Air-driven tongs for hot billets have a top and a bottom plate with the linkage between them. This part keeps the plates apart and holds the air cylinder. Origin: the middle of its front face, level with the top plate's underside; x points to the rear.

- The plates are 33 mm apart and 64 mm wide.
- Cylinder: 68 mm wide at most, 30 mm high, bolted to the rear face by two M4 threads 12 mm to either side of its axis. The axis lies 17 mm down. A 12 mm piston rod comes forward along it.
- In front, a sliding crosshead 34 mm wide comes back to within 2 mm of the part.
- At most 14 mm of length is free between crosshead and cylinder.
- Load: the cylinder pulls rearward with 500 N at every grip.
- Bottom plate, cylinder and linkage must come off together.
- Up to 130 °C; 60 a year.

Length is short here, so the part is a plain block, 12 mm thick, 64 mm wide and 33 mm high, milled from C45 flat bar. Its height sets the room for the linkage, which is why top and bottom are machined parallel.

The rod passes through a 13 mm bore with 0.5 mm a side; the cylinder guides it, not this part. Two M4 screws hold the cylinder from the front. Their heads are sunk, because the crosshead stops 2 mm away and would strike them.

Two M5 screws run through the full height, 21 mm to either side, and clamp both plates. Two M4 threads from below hold the bottom plate on their own, so the lower assembly stays together when the M5 are out. A 6 mm pin in the top finds the place again.

Across the holes 64 − 13 − 2 × 8 − 2 × 5.5 = 24 mm of width remain. With 500 N in the middle of 33 mm, this sees about 7 MPa.

The part in build123d (millimetres):

```python
"""Tong post. The brief's origin lies at (-50, 0, -12) here; the axes point the same way."""

import math
from typing import NamedTuple
from build123d import *

SWING_POSE, SWIVEL_POSE = 7, -8
DECK_Z = 625
DISC_TOP = 103
ARM_Y, MODULE_Z = 237, 205
SLIDER_TOP = 98
BEAM_H = 50
WRIST_X = -822
FLANGE_Z = -95
FLAG_T = 2
INSULATOR_T = 4
TONG_W = 64
TONG_TOP_T = 12
TONG_H = 55
TONG_BOTTOM_T = 10
TONG_POST_XS = (-50, -38)
GRIP_Z = -29
ROD_D = 12
PITCH = {3: 0.5, 4: 0.7, 5: 0.8, 6: 1, 8: 1.25, 10: 1.5, 12: 1.75, 24: 3}
CLEARANCE = {3: 3.4, 4: 4.5, 5: 5.5, 6: 6.6, 8: 9, 10: 11, 12: 13.5}
COUNTERBORE = {3: 6.5, 4: 8, 5: 10, 6: 11, 8: 15, 10: 18}
CAP = "ISO4762"
UP = (0, 0, 1)
DOWN = (0, 0, -1)
REARWARD = (1, 0, 0)
FORWARD = (-1, 0, 0)
FAR = (0, 1, 0)
BOTH = (-1, 1)


def facing(frame, point, out, along=None):
    """A place in a frame whose z axis points out."""
    return frame * Plane(origin=point, z_dir=out, x_dir=along or (FAR if out[0] else REARWARD)).location


def within(at, places):
    return [at.inverse() * place for place in places]


WORLD = Location()
COLUMN = Rot(0, 0, SWING_POSE) * Pos(0, 0, DECK_Z + DISC_TOP)
MODULE = COLUMN * Pos(0, ARM_Y, MODULE_Z)
BEAM = MODULE * Pos(0, 0, SLIDER_TOP + BEAM_H)
WRIST = BEAM * Pos(WRIST_X, 0, 0)
SPINDLE = WRIST * Rot(0, 0, SWIVEL_POSE)
TONGS = SPINDLE * Pos(0, 0, FLANGE_Z - FLAG_T - INSULATOR_T)
POST_DOWEL_AT = TONGS * Pos(sum(TONG_POST_XS) / 2, 0, -TONG_TOP_T - 6)


class Screws(NamedTuple):
    """Like screws that do one job. A seat is where a head bears, with z out of the work."""

    name: str
    body: str
    standard: str
    d: int
    length: int
    seats: list

    def first(self, count):
        return self._replace(seats=self.seats[:count])


FASTENERS = []


def screws(name, body, standard, d, length, frames, points, out=UP):
    frames = frames if isinstance(frames, list) else [frames]
    outs = out if isinstance(out, list) else [out] * len(points)
    FASTENERS.append(Screws(name, body, standard, d, length, [facing(frame, p, o) for frame in frames for p, o in zip(points, outs)]))
    return FASTENERS[-1]


TONG_SCREWS = screws("Tong screw", "tongs", CAP, 5, 50, TONGS, [(sum(TONG_POST_XS) / 2, j * 21, 5 - TONG_H) for j in BOTH], DOWN)
POST_SCREWS = screws("Post screw", "tongs", CAP, 4, 12, TONGS, [(sum(TONG_POST_XS) / 2, j * 10, 4.5 - TONG_H) for j in BOTH], DOWN)
CYLINDER_SCREWS = screws("Cylinder screw", "tongs", CAP, 4, 16, TONGS, [(TONG_POST_XS[0] + 4.5, j * 12, GRIP_Z) for j in BOTH], FORWARD)
CUT = Mode.SUBTRACT
ON_BASE = (Align.CENTER, Align.CENTER, Align.MIN)


def block(xs, ys, zs, mode=Mode.ADD):
    with Locations((min(xs), min(ys), min(zs))):
        Box(abs(xs[1] - xs[0]), abs(ys[1] - ys[0]), abs(zs[1] - zs[0]), align=Align.MIN, mode=mode)


def span(size, middle=0):
    return middle - size / 2, middle + size / 2


def barrel(d, z0, z1, *places, mode=Mode.ADD):
    """A cylinder from z0 to z1 along the z axis of each place."""
    with Locations(*[(p if isinstance(p, Location) else Pos(*p)) * Pos(0, 0, min(z0, z1)) for p in places or [(0, 0)]]):
        Cylinder(d / 2, abs(z1 - z0), align=ON_BASE, mode=mode)


def clear(at, *sets):
    """Clearance holes under the heads."""
    for s in sets:
        barrel(CLEARANCE[s.d], -s.length, 0, *within(at, s.seats), mode=CUT)


def sunk(at, *sets, depth=20):
    """Clearance holes with counterbores."""
    clear(at, *sets)
    for s in sets:
        barrel(COUNTERBORE[s.d], 0, depth, *within(at, s.seats), mode=CUT)


def tapped(at, *sets, past=None):
    """Threads, with room past the screws' tips for the tap's lead."""
    for s in sets:
        barrel(s.d, -s.length - (math.ceil(3.5 * PITCH[s.d]) if past is None else past), 0, *within(at, s.seats), mode=CUT)


def dowel_holes(at, d, z0, z1, dowels):
    """Reamed holes; z runs along each dowel from its first end."""
    barrel(d, z0, z1, *within(at, dowels), mode=CUT)


with BuildPart() as post:
    block(TONG_POST_XS, span(TONG_W), (TONG_BOTTOM_T - TONG_H, -TONG_TOP_T))
    barrel(ROD_D + 1, *TONG_POST_XS, facing(WORLD, (0, 0, GRIP_Z), REARWARD), mode=CUT)
    dowel_holes(TONGS, 6, -1, 16, [POST_DOWEL_AT])
    sunk(TONGS, CYLINDER_SCREWS)
    clear(TONGS, TONG_SCREWS)
    tapped(TONGS, POST_SCREWS)

result = post.part
```
